A small control vane turns ±20° inside an air duct. A servo drives its root, and this part supports its tip. Measured outward from the vane's end face, a plain plastic bush with a 4.04 mm bore runs from 0.35 to 4.35 mm, fixed in the duct's wall. The wall's outer face lies at 4.8 mm. The vane's end has an M3 threaded insert, 4 mm long, in a hole 8 mm deep. The vane is already in place when this part is fitted, so it can only come from outside, through the bush. At full thrust the tip carries about 5 N sideways. The duct is used indoors and handled often. The yearly need is two.

It has to pass through the bush and then hold in the vane, so everything on it is 4 mm or less: a 4 mm journal with an M3 thread at its inner end. The shoulder between them seats on the vane's end and sets the depth. The vane's swings and vibration could unscrew it, so the thread gets a little thread lock, of a grade that is safe for plastics, kept off the journal.

I start from bright 303 stainless bar, bought to h9, so the bearing surface needs no machining. The bar is turned only at the threaded tip. At 5 N strength isn't the question; a smooth, rust-free surface in the plastic bush is.

The threaded end is 5 mm long, including a relief 2.3 mm across next to the shoulder so that the shoulder can seat fully. The journal is 6.3 mm long and stands 1.5 mm out of the wall. A 1.5 mm slot there takes a screwdriver, and the chamfers ease the journal into the bush.

CAD program (CadQuery, mm):

```python
"""Vane shaft. A stub that goes in through the bush and screws into the vane's tip (M3). Origin: its shoulder."""

import cadquery as cq

EDGE = 0.3  # broken edges
BUSH_PAD = 81
VANE_END_X = 76.2
VANE_SHAFT_D = 4
VANE_THREAD = 5
VANE_SLOT = 1.5
VANE_SHAFT_L = BUSH_PAD + 1.5 - VANE_END_X
VANE_RELIEF = (2.3, 1.1)  # diameter and width, at the thread's end

r, m, (neck, relief) = VANE_SHAFT_D / 2, 3 / 2, VANE_RELIEF
shaft = (
    cq.Workplane("XZ")
    .polyline([
        (0, -VANE_THREAD),
        (m - EDGE, -VANE_THREAD),
        (m, EDGE - VANE_THREAD),
        (m, -relief),
        (neck / 2, -relief),
        (neck / 2, 0),
        (r - EDGE, 0),
        (r, EDGE),
        (r, VANE_SHAFT_L - EDGE),
        (r - EDGE, VANE_SHAFT_L),
        (0, VANE_SHAFT_L),
    ])
    .close()
    .revolve(360, (0, 0), (0, 1))
)
slot = (
    cq.Workplane("XY", origin=(0, 0, VANE_SHAFT_L - VANE_SLOT))
    .box(2 * VANE_SHAFT_D, VANE_SLOT, VANE_SLOT, centered=(True, True, False))
)

result = shaft.cut(slot)
```
